Each corner of a 445 kg palletizing station, load included, stands on a levelling foot with an M16 stud, and this piece passes the foot's force into the welded steel frame. Taking the frame wall's outer face as zero, the stud stands at 103 mm and an 80 mm wide box beam covers 73 to 153 mm, its underside 109 mm above the floor, with a 20 mm hole through its lower wall where the stud's end passes up into it; the end panel's inner face is 41 mm from the stud's axis. The stud is turned to set the height and locked by a nut from below, and at least 90 mm above the floor must stay free for forks. On an uneven floor one foot may briefly carry everything, 4.4 kN. The two front pieces also hold a 20 mm upright plate, welded under their outer edge. Yearly need: 1,200.

I make the pad from 16 mm S235 plate, laser cut, then drilled and tapped. It runs 153 mm from the wall to the beam's outer face, so it can be welded to the wall along its end and to the beam from below. It is 82 mm wide with the stud in the middle, which takes it up to the end panel.

The thickness serves two needs. An M16 thread gets 16 mm of engagement, eight turns, without a welded nut. And if the beam gave no help at all, the pad would still hold as a cantilever: 4,400 N x 103 mm = 453 N·m on a modulus of 82 x 16² / 6 = 3,500 mm³ gives 130 MPa, against a yield of 235. The underside lies 93 mm above the floor, clear of the forks' space.

The model, in CadQuery:

```python
"""Foot pad."""

import cadquery as cq

BASE_WIDTH = 746
DECK = 3
PANEL = 4
DECK_PLAY = 2
FLOOR_WIDTH = 410
WALL_PLATE = 10
PAD = 16
FRAME_SIDE = BASE_WIDTH / 2 - DECK - DECK_PLAY
WALL_OUTSIDE = FLOOR_WIDTH / 2 + WALL_PLATE
LEVELLER_X, LEVELLER_Y = 318, 45

# A tapped hole is d = its major diameter
PAD_HOLE = 16

result = (
    cq.Workplane("XY")
    .box(FRAME_SIDE - WALL_OUTSIDE, 2 * (LEVELLER_Y - PANEL), PAD, centered=(False, True, False))
    .faces(">Z")
    .workplane(origin=(LEVELLER_X - WALL_OUTSIDE, 0, PAD))
    .hole(PAD_HOLE)
)
```
